Behind the piston of a 50.8 mm air cylinder, one part has to do two jobs: lock the piston on its rod, and slow it at the end of the stroke.
- The rod's stem, threaded 3/8-24, stands 12.4 mm out of the piston's rear face.
- In the cap waits a rubber lip ring for a 19 mm sleeve. Its lip faces the piston and measures 18.4 mm across when free. When the piston has stopped, the ring's centre is 3.5 mm from the piston's face.
- Beyond the ring is a 22 mm cavity, which ends 25 mm from the stopped piston's face.
- Cushioning should begin at least 8 mm before the stop.
- It is tightened from the open end of the cylinder, with thread locker.
- The ring must survive being entered at every stroke.

A jam nut with a smooth outside does both jobs. It is turned from 11SMnPb30 bar, which cuts and taps cleanly, and zinc plated against damp air.

The outside is 19 mm to suit the ring. The length is 15 mm, of which the last 3 mm taper to 17 mm so that the nose finds the lip without cutting it. That leaves 12 mm of full diameter. With the ring 3.5 mm from the piston's face, cushioning acts over 12 − 3.5 = 8.5 mm, and the nose still stops 10 mm short of the cavity's floor.

The thread runs right through. A slot 3 mm wide and 1.5 mm deep crosses the free end for the driver. The stem ends 12.4 mm up and the slot's floor lies at 13.5 mm, so the blade can span the full width without touching the stem.

A deeper slot would endanger the ring. At 2.5 mm its floor would cut the taper where the nose is 18.7 mm across, so the 18.4 mm lip would run onto sharp edges at every stroke. The depth of 1.5 mm puts the floor where the nose is 18 mm across, 0.2 mm inside the lip all round. The slot's outer edges are brushed before plating, so that no burr reaches the lip; the brush takes off 0.1 mm at most, to keep that clearance.

CAD program (CadQuery, mm):

```python
"""Rear sleeve."""

import cadquery as cq

STEM_D = 9.53
EDGE = 0.3  # broken edges and the mouths of holes
SLEEVE_D, SLEEVE_L, SLEEVE_NOSE_D, SLEEVE_NOSE_L = 19, 15, 17, 3
SLEEVE_SLOT_W, SLEEVE_SLOT_DEPTH = 3, 1.5  # the floor meets the taper inside the ring's free lip; outer edges brushed, 0.1 at most


def turned(*points):
    """A section of (radius, z) points, revolved about z."""
    return cq.Workplane("XZ").polyline(points).close().revolve(360, (0, 0), (0, 1))


def through(d, z0, z1, mouth=EDGE):
    """A hole from z0 up to z1, chamfered at both mouths."""
    r = d / 2
    return turned((0, z0), (r + mouth, z0), (r, z0 + mouth), (r, z1 - mouth), (r + mouth, z1), (0, z1))


def cushion_sleeve():
    """z = 0 against the piston; the tapered nose finds the cushion ring."""
    r = SLEEVE_D / 2
    return (0, 0), (r - EDGE, 0), (r, EDGE), (r, SLEEVE_L - SLEEVE_NOSE_L), (SLEEVE_NOSE_D / 2, SLEEVE_L), (0, SLEEVE_L)


slot = (
    cq.Workplane("XY", origin=(0, 0, SLEEVE_L))
    .rect(SLEEVE_D, SLEEVE_SLOT_W)
    .extrude(-SLEEVE_SLOT_DEPTH)
)

result = turned(*cushion_sleeve()).cut(through(STEM_D, 0, SLEEVE_L)).cut(slot)
```
